The spine of a humanoid robot joins its chest to its waist. The chest is fixed to a stand; waist and legs hang from this piece.

Take the underside of the chest as zero. There the chest has a 45 mm recess, 2.5 mm deep, and eight M3 clearance holes on a 54 mm circle, one of them straight ahead, with the screws coming from above. The waist's cap lies 156 mm lower. It is 87 mm across and has a 45 mm bore and eight M3 threads on a 74 mm circle, 6 mm deep, with straight ahead midway between two of them. All screws are of class 12.9.

The waist drives put in at most 123 N m of bending and 102 N m of twist. Chest and waist must stay in line. The spine is in full view, in a dry room, and leads pass outside it. Ten are needed a year.

Bending and twist come together here, which favours a round tube. At 45 mm outside and 39 mm inside, its section modulus is 3,900 mm³, so 123 N m gives 32 MPa. 6061 is ample, and the 3 mm wall is chosen for stiffness and sound turning.

The flanges are in one piece with the tube, turned from bar. At ten a year this wastes metal but avoids a weld that would soften the alloy and pull the ends out of line. Both flanges are 7 mm thick. The upper one is 62 mm across and tapped right through, because its screws come down from the chest. The lower one is 85 mm across, just inside the cap's edge, with clearance holes for screws that go in from above, beside the tube.

A spigot at each end, 2 mm high and 0.04 mm under the bore, centres chest and waist. The screws then only clamp, and at the lower end friction alone carries the twist. Tightened to 2 N m, each presses with about 3.3 kN. At a friction of 0.15 the lower flange holds 147 N m, but by friction the upper one would hold only 8 × 3,300 N × 0.15 × 27 mm = 107 N m against 102, and tightening scatters by more than that.

So the upper flange also has two 4 mm dowels, opposite each other on the 54 mm circle and 22.5° from straight sideways, midway between screws. Even without friction, each dowel takes only 1.9 kN. They are 10 mm long, pressed into the flange, and stand 3.5 mm proud. The chest's designer is asked for two matching holes, reamed to 4.06 mm and 4 mm deep. In both pieces these holes lie within 0.01 mm of their place. Their spacing then differs by 0.04 mm at most, so that the dowels, which are up to 4.012 mm thick, go in and share the load.

The model, in FreeCAD:

```python
"""Spine tube."""

import math

import FreeCAD as App
import Part
from FreeCAD import Vector

CLEAR = {2: 2.4, 2.5: 2.9, 3: 3.4, 4: 4.5, 5: 5.5, 6: 6.6, 8: 9}
LEAD_IN = 0.4
PLAY = 0.04  # off a spigot that centres
GRIP = 0.02  # interference of a press fit
SPIGOT_H = 2
SPINE_D, SPINE_BORE, SPINE_L, SPINE_FLANGE_D, SPINE_PCD, FLANGE_T = 45, 39, 156, 62, 54, 7
SPINE_DOWEL_D, SPINE_DOWEL_ANGLE = 4, 22.5  # two dowels carry the twist between chest and spine
CAN_D = 87
CAP_PCD = 74


def ring(pcd, count, z=0, start=None):
    """Places on a bolt circle; the first lies half a pitch off x unless start is given."""
    first = 180 / count if start is None else start
    angles = [math.radians(first + k * 360 / count) for k in range(count)]
    return [Vector(pcd / 2 * math.cos(a), pcd / 2 * math.sin(a), z) for a in angles]


def turned(corners):
    """Revolves corners (diameter, z) or (diameter, z, chamfer) about z."""
    points = []
    for before, corner, after in zip(corners[-1:] + corners[:-1], corners, corners[1:] + corners[:1]):
        at = Vector(corner[0] / 2, 0, corner[1])
        if len(corner) > 2:
            for n in (before, after):
                points.append(at + (Vector(n[0] / 2, 0, n[1]) - at).normalize() * corner[2])
        else:
            points.append(at)
    profile = Part.Face(Part.makePolygon(points + points[:1]))
    return profile.revolve(Vector(0, 0, 0), Vector(0, 0, 1), 360)


def drilled(mouths, d, depth):
    """Holes that run along -z of each mouth."""
    return [Part.makeCylinder(d / 2, depth, mouth, Vector(0, 0, -1)) for mouth in mouths]


def flanged_tube(d, bore, length, top, bottom, thick):
    """Flanges span z = 0 to -length, with a spigot beyond each; top and bottom are the flanges' diameters."""
    spigot = d - PLAY
    return [
        (bore, SPIGOT_H),
        (spigot, SPIGOT_H, LEAD_IN),
        (spigot, 0),
        (top, 0, 0.5),
        (top, -thick),
        (d, -thick),
        (d, thick - length),
        (bottom, thick - length),
        (bottom, -length, 0.5),
        (spigot, -length),
        (spigot, -length - SPIGOT_H, LEAD_IN),
        (bore, -length - SPIGOT_H),
    ]


tube = turned(flanged_tube(SPINE_D, SPINE_BORE, SPINE_L, SPINE_FLANGE_D, CAN_D - 2, FLANGE_T))

holes = drilled(ring(SPINE_PCD, 8, 0, 0), 3, FLANGE_T)  # threads at their major diameter
holes += drilled(ring(SPINE_PCD, 2, 0, SPINE_DOWEL_ANGLE), SPINE_DOWEL_D - GRIP, FLANGE_T)  # reamed
holes += drilled(ring(CAP_PCD, 8, FLANGE_T - SPINE_L), CLEAR[3], FLANGE_T)

result = tube.cut(holes)
Part.show(result)
```
